This is the bare circuit board of an adapter card that carries a 76 mm wide network module, centred on y = 57.5 mm and 0.26 mm above it, in a PCIe x16 slot; 5,000 a year, for dry server rooms. With y = 0 at the finger tips and the slot's key at x = 57.15 mm, it meets the CEM slot and latch (fingers x = 45 to 129.3, hook to 144.75), bracket tabs with M3 threads at (7.5, 8.5) and (7.5, 99), a lock angle with an M3 thread at (14, 16) and a 2 mm peg at (9, 16), 1.1 mm socket pegs at (116.2, 24.8) and (116.2, 90.2), and 0.64 mm square header pins in rows between y = 97.4 and 100, whose bodies reach y = 102.1. CEM allows 167.65 x 111.15 x 1.57 mm; the socket pushes with 92 N along x, and the angle pulls with 30 N, 7.8 mm above the surface.

FR4, 1.57 mm thick, suits the slot and carries the copper. The outline is routed, so inside corners are round, and the finger edge is bevelled at 20 degrees over 1.3 mm to enter the contacts.

The hook sets the length: it ends at x = 144.75 mm and the board at 150 mm. The top edge, at 102.5 mm, just covers the header bodies. At the bracket end, a 75 mm notch leaves an arm for each tab.

The lower arm takes the 30 N pull. Behind its foot it narrows to 7.25 mm, and the angle's screw hole leaves about 5.1 mm there. If it carried the whole moment, the stress would be 30 N x 8.6 mm / 2.1 mm³ = 123 MPa, which FR4 bears.

Screw holes are 3.2 mm. The peg's hole is only 2.1 mm, because it keeps the angle from turning. The header pins measure 0.91 mm across their corners, so their holes are 1.0 mm. A spare 4 mm hole sits in the far lower corner.

The part in CadQuery (millimetres):

```python
"""Board."""

from math import hypot, radians, tan
import cadquery as cq

BOARD_T = 1.57
BOARD_START, BOARD_END, BOARD_TOP = 2, 150, 102.5
KEY_X, KEY_W, TAB_H = 57.15, 1.9, 8.4
TAB_START, TAB_END, TAB_CHAMFER = KEY_X - 12.15, KEY_X + 72.15, 0.5
BEVEL, BEVEL_DEPTH = 20, 1.3
EDGE_Y = 12.75  # lower edge on both sides of the finger tab
FOOT_END, FOOT_Y = 15, 4.5
HOOK_START, HOOK_NECK, HOOK_L = KEY_X + 74.9, KEY_X + 81.9, 12.7
HOOK_LOW, HOOK_HIGH, HOOK_R = EDGE_Y - 9.8, EDGE_Y - 4.8, 1.75
HOOK_NOSE, HOOK_NOSE_ANGLE = 1.4, 60
BAY_Y = 57.5  # centre line of the module
NOTCH_END, NOTCH_W, NOTCH_R = 17.3, 75, 1.5
ROUTER_R = 0.5
SCREW_X, SCREW_HOLE = 7.5, 3.2
SCREW_YS = (8.5, 99)
SPARE_AT, SPARE_D = (146.3, 16.2), 4
MODULE_W = 76
ANGLE_W = 6.2
ANGLE_X = 3.5  # the upright's outer face, where the module's ear lands; set back from the board's end to suit the socket
ANGLE_PEG = 5.5
ANGLE_TAP = 10.5
ANGLE_PEG_HOLE = 2.1
ANGLE_PLAY = 0.4
ANGLE_Y = BAY_Y - MODULE_W / 2 - ANGLE_PLAY - ANGLE_W / 2
ANGLE_SCREW = (ANGLE_X + ANGLE_TAP, ANGLE_Y)  # driven from the solder side
ANGLE_PEG_AT = (ANGLE_X + ANGLE_PEG, ANGLE_Y)
SCREW_HOLES = [(SCREW_X, y) for y in SCREW_YS] + [ANGLE_SCREW]
SOCKET_X = 113.2
PEG_X = 3
PEG_PITCH = 65.4
PEG_HOLE = 1.2
HEADER_P = 2.54
HEADER_PINS = 3
PIN_HOLE = 1
SPLIT_HEADERS = [(34.8 + 7.8 * k, 100) for k in range(3)]
MODE_HEADERS = [(118.7, 98.7), (129.2, 98.7)]
JUMPER_ROWS = SPLIT_HEADERS + [(x, y + side * HEADER_P / 2) for x, y in MODE_HEADERS for side in (-1, 1)]
JUMPER_PINS = [(x + (k - (HEADER_PINS - 1) / 2) * HEADER_P, y) for x, y in JUMPER_ROWS for k in range(HEADER_PINS)]
FAN_AT = (27, 98.7)
FAN_P = 2.5
FAN_PINS = [(FAN_AT[0] + side * FAN_P / 2, FAN_AT[1]) for side in (-1, 1)]
PEGS = [(SOCKET_X + PEG_X, BAY_Y + side * PEG_PITCH / 2) for side in (-1, 1)]


def corners(body, points):
    edges = body.edges("|Z").vals()
    return body.newObject([
        min(edges, key=lambda e: hypot(e.Center().x - x, e.Center().y - y)) for x, y in points
    ])


def board_blank():
    hook_end = HOOK_START + HOOK_L
    notch_low, notch_high = BAY_Y - NOTCH_W / 2, BAY_Y + NOTCH_W / 2
    gap = HOOK_START - TAB_END
    key_start, key_end = KEY_X - KEY_W / 2, KEY_X + KEY_W / 2
    blank = (
        cq.Workplane("XY")
        .moveTo(BOARD_START, FOOT_Y)
        .lineTo(FOOT_END, FOOT_Y)
        .lineTo(FOOT_END, EDGE_Y)
        .lineTo(TAB_START, EDGE_Y)
        .lineTo(TAB_START, 0)
        .lineTo(key_start, 0)
        .lineTo(key_start, TAB_H - KEY_W / 2)
        .threePointArc((KEY_X, TAB_H), (key_end, TAB_H - KEY_W / 2))
        .lineTo(key_end, 0)
        .lineTo(TAB_END, 0)
        .lineTo(TAB_END, TAB_H)
        .threePointArc((TAB_END + gap / 2, TAB_H + gap / 2), (HOOK_START, TAB_H))
        .lineTo(HOOK_START, HOOK_LOW)
        .lineTo(hook_end - HOOK_NOSE, HOOK_LOW)
        .lineTo(hook_end, HOOK_LOW + HOOK_NOSE * tan(radians(HOOK_NOSE_ANGLE)))
        .lineTo(hook_end, HOOK_HIGH)
        .lineTo(HOOK_NECK, HOOK_HIGH)
        .lineTo(HOOK_NECK, EDGE_Y)
        .lineTo(BOARD_END, EDGE_Y)
        .lineTo(BOARD_END, BOARD_TOP)
        .lineTo(BOARD_START, BOARD_TOP)
        .lineTo(BOARD_START, notch_high)
        .lineTo(NOTCH_END, notch_high)
        .lineTo(NOTCH_END, notch_low)
        .lineTo(BOARD_START, notch_low)
        .close()
        .extrude(BOARD_T)
    )
    tab_corners = [(x, 0) for x in (TAB_START, key_start, key_end, TAB_END)]
    blank = corners(blank, tab_corners + [(HOOK_START, HOOK_LOW)]).chamfer(TAB_CHAMFER)
    blank = corners(blank, [(HOOK_NECK, HOOK_HIGH), (HOOK_NECK, EDGE_Y)]).fillet(HOOK_R)
    blank = corners(blank, [(NOTCH_END, notch_low), (NOTCH_END, notch_high)]).fillet(NOTCH_R)
    return corners(blank, [(FOOT_END, EDGE_Y), (TAB_START, EDGE_Y)]).fillet(ROUTER_R)


rise = BEVEL_DEPTH * tan(radians(BEVEL))
board = (
    board_blank()
    .faces(">Z")
    .workplane(origin=(0, 0, BOARD_T))
    .pushPoints(SCREW_HOLES)
    .hole(SCREW_HOLE)
    .pushPoints([ANGLE_PEG_AT])
    .hole(ANGLE_PEG_HOLE)
    .pushPoints([SPARE_AT])
    .hole(SPARE_D)
    .pushPoints(JUMPER_PINS + FAN_PINS)
    .hole(PIN_HOLE)
    .pushPoints(PEGS)
    .hole(PEG_HOLE)
)
bevels = (
    cq.Workplane("YZ", origin=(TAB_START, 0, 0))
    .polyline([(0, 0), (BEVEL_DEPTH, 0), (0, rise)])
    .close()
    .polyline([(0, BOARD_T - rise), (BEVEL_DEPTH, BOARD_T), (0, BOARD_T)])
    .close()
    .extrude(TAB_END - TAB_START)
)

result = board.cut(bevels)
```
